- Closes a service opening in the round motor room of a refuse grapple and lets the motor's cooling air through.
- Heights from the foot of the wall; angles from the opening's middle.
- Wall: outside radius 375 mm. Opening: 13° either side, from 135 to 470 mm high.
- Four M8 tapped holes in the wall at ±15.3°, at heights 120 and 450.
- A rim overhangs the wall at 510. Bolt ends hang from it down to 480, at radius 420 and ±13.5°. The cover has to come off past them.
- The motor inside gives off roughly 1.5 kW at full load.
- Refuse knocks against it; the air is wet and dusty.
- 36 a year.

The cover lies on a round wall, so it is a curved sheet: 4 mm S355, laser cut flat with its slots and holes, then rolled to an inside radius of 375 mm. Four millimetres stands up to knocks and is still light to handle.

It laps the opening by 30 mm all round, which takes in the four screw holes. These are 9 mm for M8. The top edge ends at 500, 10 mm under the rim. To remove the cover, a fitter draws it out about 12 mm, lowers it 25 mm so that its edge is below the bolt ends, and takes it away.

Air passes through four upright slots, each about 12 mm wide and 220 mm high, some 100 cm² in all. Narrow slots keep out large pieces of refuse, though not dust or spray. They lie within 10° of the middle, so all of them open into the hatch and none is blocked by the wall.

The model, in build123d:

```python
"""Service cover. z = 0 is the ground on which the grapple's claws stand; the foot of the wall lies at DRUM_Z, about 1598 mm above it. The opening's middle lies toward +x."""

import math
from build123d import *

def polar(r, angle, centre=(0, 0)):
    return (centre[0] + r * math.cos(math.radians(angle)), centre[1] + r * math.sin(math.radians(angle)))


def slope(angle):
    return math.tan(math.radians(angle))


SIDES = (1, -1)
BACK_C, BACK_R, BACK_SLOPE = (500, -190), 540, 12  # from here to HINGE_Z: sizes of the grapple's claws, which only set how high the wall stands
TIP_ROOT = -745
TIP_LENGTH = 185
TIP_SLOPE = 18
BACK_TURN = polar(BACK_R, -BACK_SLOPE, BACK_C)
ROOT_OUT = BACK_TURN[0] - (BACK_TURN[1] - TIP_ROOT) * slope(BACK_SLOPE)
POSE = 39
HINGE_Z = polar(ROOT_OUT - TIP_LENGTH * slope(TIP_SLOPE), POSE)[1] + polar(TIP_LENGTH - TIP_ROOT, POSE)[0]
DRUM_R = 375
RING_T = 20
WAIST_Z = HINGE_Z + 305
DRUM_Z = WAIST_Z + RING_T
WINDOW_CORNER = 15
HATCH_HALF = 13
HATCH_Z = (DRUM_Z + 135, DRUM_Z + 470)
COVER_T, COVER_LAP, COVER_SCREW_IN, COVER_SCREW_DROP = 4, 30, 15, 50  # the upper screws stay below the bolt ends under the rim
VENTS, VENT_PITCH, VENT_HALF, VENT_H, VENT_CORNER = 4, 6, 0.9, 220, 4  # cooling slots in the covers, their pitch and half width in degrees
CLEAR = {6: 6.6, 8: 9, 10: 11, 12: 13.5, 16: 17.5, 20: 22}  # clearance holes
COVER_HALF = HATCH_HALF + math.degrees(COVER_LAP / DRUM_R)
COVER_Z = (HATCH_Z[0] - COVER_LAP, HATCH_Z[1] + COVER_LAP)
COVER_HOLES = [(s * (COVER_HALF - math.degrees(COVER_SCREW_IN / DRUM_R)), z) for s in SIDES for z in (COVER_Z[0] + COVER_SCREW_IN, COVER_Z[1] - COVER_SCREW_DROP)]
VENT_Z, VENT_AT = [(sum(COVER_Z) + s * VENT_H) / 2 for s in (-1, 1)], [(k - (VENTS - 1) / 2) * VENT_PITCH for k in range(VENTS)]


def radial(angle, r, z):
    """A place on the round wall whose z points outward and whose x points up."""
    return Plane((*polar(r, angle), z), x_dir=(0, 0, 1), z_dir=(*polar(1, angle), 0)).location


def sector(r0, r1, half, heights, corner):
    """A curved panel about +x with round corners."""
    with BuildPart() as p:
        with BuildSketch(Plane.XZ.rotated((0, 0, -half))):
            Polygon((r0, heights[0]), (r1, heights[0]), (r1, heights[1]), (r0, heights[1]), align=None)
        revolve(axis=Axis.Z, revolution_arc=2 * half)
        fillet([e for e in p.edges().filter_by(GeomType.LINE) if abs(e.tangent_at(0).Z) < 0.5], corner)
    return p.part


with BuildPart() as p:
    add(sector(DRUM_R, DRUM_R + COVER_T, COVER_HALF, COVER_Z, WINDOW_CORNER))
    with Locations(*[Rot(0, 0, a) for a in VENT_AT]):
        add(sector(DRUM_R - COVER_T, DRUM_R + 2 * COVER_T, VENT_HALF, VENT_Z, VENT_CORNER), mode=Mode.SUBTRACT)
    with Locations(*[radial(a, DRUM_R, z) for a, z in COVER_HOLES]):
        Cylinder(CLEAR[8] / 2, 4 * COVER_T, mode=Mode.SUBTRACT)

result = p.part
```
